Two 10 kg batteries, each 130 x 195 x 155 mm high, ride low in a rail cart and must slide out at its end for replacement. The space lies between two plates 370 mm apart. On each plate's inner face is a 25 mm square runner, its top 201 mm above the deck, with an M8 thread in its front end, 12.5 mm below that top and 172.6 mm from the centreline. A removable plate closes the cart's end, 13 mm in front of the runners. The deck below must stay clear by 30 mm, and a beam crosses 219 mm above it. A strap across the batteries is screwed down with M5, 151 mm to each side of the centreline and 48 mm behind the middle. The hall is dry. Twenty are needed a year.

The runners suggest a drawer that hangs by its own side flanges. I fold it from 1.9 mm DC01 sheet, laser-cut flat and powder-coated. The pan is 270 x 203 mm outside, which leaves about 2 mm all round the pair of batteries and 2 mm between them. It is 160.9 mm deep, so with its flanges on the runners its floor hangs 42 mm above the deck.

The 47 mm flanges bring the width to 364 mm, 3 mm clear of each plate, and rest 22 mm on each runner. Each carries 98 N from the batteries at about 37 mm from the wall: 3,600 / 117 = 31 MPa.

The front wall widens into an ear at each side, 35 mm high, with a 9 mm hole in front of the runner's thread. Two screws there lock the drawer and can be reached once the cart's end plate is off. Clinch nuts in the flanges take the strap.

The model, in CadQuery:

```python
"""Battery box. z = 0 is the underside of its floor, 42 above the deck; its front is the -Y wall."""

import cadquery as cq

T2 = 1.9
T8 = 7.94
CLEAR = {4: 4.5, 5: 5.5, 6: 6.6, 8: 9, 10: 11, 12: 13.5, 16: 16.5}  # clearance holes
RAIL_X = 288
PLATE_IN = 95
CROSS_BEAM_L = 2 * (RAIL_X - PLATE_IN - T8)
HANGER_W = 25
BATTERY = (130, 195, 155)
FOAM_GAP = 4
BATTERY_BOX = (270, 203, T2 + BATTERY[2] + FOAM_GAP)
BOX_SCREW_OUT = 16
CORNER_GAP = 0.3
RUNNER_X = (CROSS_BEAM_L - HANGER_W) / 2
CLINCH_HOLE = 6.4
DRAWER_FLANGE = 47
DRAWER_EAR = 35
CLAMP_Y = 48
BASED = (True, True, False)
DRAWER_SCREWS = [(side * RUNNER_X, BATTERY_BOX[2] - T2 - HANGER_W / 2) for side in (1, -1)]


def flange_points(size, ys):
    """Screw places on both flanges of a sheet box."""
    return [(side * (size[0] / 2 + BOX_SCREW_OUT), y) for side in (-1, 1) for y in ys]


def sheet_box(size, flange, ear, t=T2):
    """A pan with its back on z = 0 and a flange on each x wall. An ear widens the top of the -y wall
    as far as the flanges, and the +y wall then ends below it. Bends have an inside radius of t."""
    length, width, depth = size
    bend, corner = 2 * t, 2 * (t + CORNER_GAP)
    x, y = length / 2, width / 2
    hat = (
        cq.Workplane("XZ")
        .moveTo(0, 0)
        .lineTo(x - bend, 0)
        .tangentArcPoint((bend, bend))
        .lineTo(x, depth - bend)
        .tangentArcPoint((t, t))
        .lineTo(x + flange, depth - t)
        .lineTo(x + flange, depth)
        .lineTo(x + t, depth)
        .tangentArcPoint((-bend, -bend))
        .lineTo(x - t, bend)
        .tangentArcPoint((-t, -t))
        .lineTo(0, t)
        .mirrorY()
        .extrude(y - bend, both=True)
    )
    channel = (
        cq.Workplane("YZ")
        .moveTo(-y, depth)
        .lineTo(-y, bend)
        .tangentArcPoint((bend, -bend))
        .lineTo(y - bend, 0)
        .tangentArcPoint((bend, bend))
        .lineTo(y, depth - ear)
        .lineTo(y - t, depth - ear)
        .lineTo(y - t, bend)
        .tangentArcPoint((-t, -t))
        .lineTo(-y + bend, t)
        .tangentArcPoint((-t, t))
        .lineTo(-y + t, depth)
        .close()
        .extrude(x - bend, both=True)
    )
    part = hat.union(channel)
    for at, high in ((-y + t / 2, depth), (y - t / 2, depth - ear)):  # the y walls close the corners
        part = part.union(
            cq.Workplane("XY", origin=(0, at, bend)).box(length - corner, t, high - bend, centered=BASED)
        )
    return part.union(
        cq.Workplane("XY", origin=(0, -y + t / 2, depth - ear)).box(length + 2 * flange, t, ear, centered=BASED)
    )


flange_holes = (
    cq.Workplane("XY", origin=(0, 0, BATTERY_BOX[2]))
    .pushPoints(flange_points(BATTERY_BOX, [CLAMP_Y]))
    .circle(CLINCH_HOLE / 2)
    .extrude(-2 * T2)
)
wall_holes = (
    cq.Workplane("XZ", origin=(0, -BATTERY_BOX[1] / 2, 0))
    .pushPoints(DRAWER_SCREWS)
    .circle(CLEAR[8] / 2)
    .extrude(-T2)
)

result = sheet_box(BATTERY_BOX, DRAWER_FLANGE, DRAWER_EAR).cut(flange_holes).cut(wall_holes)
```
